On each side of a tracked mower a track beam runs alongside the hull, with 40 mm between the beam's inner flange and the hull's side plate. The part fills that gap and ties the two together by welding. Taking the beam's top face as zero, the side plate's lower edge is at -24 mm and runs straight from 340 mm behind to 280 mm ahead of the middle axle. Two gussets stand across the gap at zero level and need support there. In the worst case the whole 160 kg rests on one track, 82 mm outside the side plate. Mud and slush reach it. The yearly need is 1,200.

The gap sets one size, 40 mm, and stock box tube of 40 × 20 × 2 mm has it. Laid flat with its top flush with the beam, the tube gives the gussets a level seat. Its underside is then at -20 mm, 4 mm above the side plate's edge, which leaves a ledge for the weld. A tube 30 mm high would hang below the plate.

At 540 mm it stays within the straight part of the plate's edge and spreads the load widely. The worst moment is 1,570 N × 82 mm = 129 N m. Carried by the two flat walls alone, 18 mm apart, that is 7.2 kN on 1,080 mm², under 7 MPa. The load also crosses the gap as shear and bends these walls, each held at both edges, 38 mm apart: 785 N × 19 mm = 14.9 N m on 540 × 2² / 6 = 360 mm³, or 41 MPa. Together that is about 48 MPa, a fifth of mild steel's yield of 235 MPa. The part needs two saw cuts and is coated with the frame. The coat reaches only a little way into the tube, and with open ends mud and slush would rust the 2 mm walls from inside. So the bore of the coated tube is sprayed with cavity wax, and a plastic plug for 40 × 20 × 2 mm tube is then pushed into each end, 2,400 plugs a year. Their heads lie between plate and beam like the tube itself, so the welds must stay off its end faces.

The part in CadQuery (millimetres):

```python
"""Beam spacer.

x points forward and z up. The origin is the tube's middle, above the middle axle and 10 mm below the beam's top face.
"""

import cadquery as cq

HALF = 290
TUBE_WALL = 2
TRACK_Y = 372
BEAM_WIDTH = 84
BEAM_SPACER = (540, TRACK_Y - BEAM_WIDTH / 2 - HALF, 20)


def box_section(w, h):
    """The section of a cold-formed box tube."""
    bore = cq.Sketch().rect(w - 2 * TUBE_WALL, h - 2 * TUBE_WALL).vertices().fillet(TUBE_WALL)
    return cq.Sketch().rect(w, h).vertices().fillet(2 * TUBE_WALL).reset().face(bore, mode="s")


def make_beam_spacer():
    """Once it is coated, its bore is waxed and a bought plastic plug shuts each end."""
    return (
        cq.Workplane("YZ")
        .placeSketch(box_section(*BEAM_SPACER[1:]))
        .extrude(BEAM_SPACER[0] / 2, both=True)
    )


result = make_beam_spacer()
```
